Operators climb to a rig's deck by steps between two side plates; design the side plate. Distances are y outward from the rig's centre and z up from the ground. It hangs from the deck's underside at z = 1,600, where the deck ends at y = 1,440, and nothing may stand out further. Three treads, 140 mm deep, are welded to it, centred at (1,365, 680), (1,330, 990) and (1,290, 1,300). An emergency stop button with a 20 mm stem and a 60 mm body must be mounted within reach from the ground. Boots and stones knock the foot sideways with up to 500 N. Each rig has two flights, so 48 plates are needed yearly.

The treads step inward as they rise, so the plate leans with them. Its outer edge is upright at y = 1,440, flush with the deck. Its inner edge slopes from 1,290 at the foot to 1,150 at the deck, which keeps every tread inside the outline.

This makes it widest, 290 mm, at the weld that carries it. A climber's weight falls within that length, so it does not prise the plate off. A 500 N knock at the foot bends the weld section with 500 × 0.98 = 490 N·m. At 10 mm thick that is 101 MPa, within S235, even without help from the treads.

The plate ends at z = 620, just below the lowest tread, with its lower corners rounded to 30 mm.

A 20 mm hole at (1,340, 1,480) takes the stop button. Its body begins only about 150 mm above the top tread, where boots pass, so it must be mounted on the plate's face away from the treads. Every plate gets the hole, so one cut part fits all places.

CAD program (FreeCAD, mm):

```python
"""Stringer, drawn flat: x is the distance outward from the rig's centre (the brief's y), y the height above the ground (its z)."""

import FreeCAD as App
import Part
from FreeCAD import Vector

FRAME_TOP = 1600
DECK_Y = 1440
LADDER_Y = 1200
STOP_BUTTON_AT = (1340, 1480)

t = 10
foot = 620

corners = [(LADDER_Y + 90, foot), (DECK_Y, foot), (DECK_Y, FRAME_TOP), (LADDER_Y - 50, FRAME_TOP)]
points = [Vector(x, y, -t / 2) for x, y in corners]
plate = Part.Face(Part.makePolygon(points + points[:1])).extrude(Vector(0, 0, t))

# The two upright edges at the foot
foot_edges = [e for e in plate.Edges
              if abs(e.CenterOfMass.y - foot) < 0.01 and abs(e.CenterOfMass.z) < 0.01]
plate = plate.makeFillet(30, foot_edges)

hole = Part.makeCylinder(20 / 2, t + 2, Vector(*STOP_BUTTON_AT, -t / 2 - 1))

result = plate.cut(hole)
Part.show(result)
```
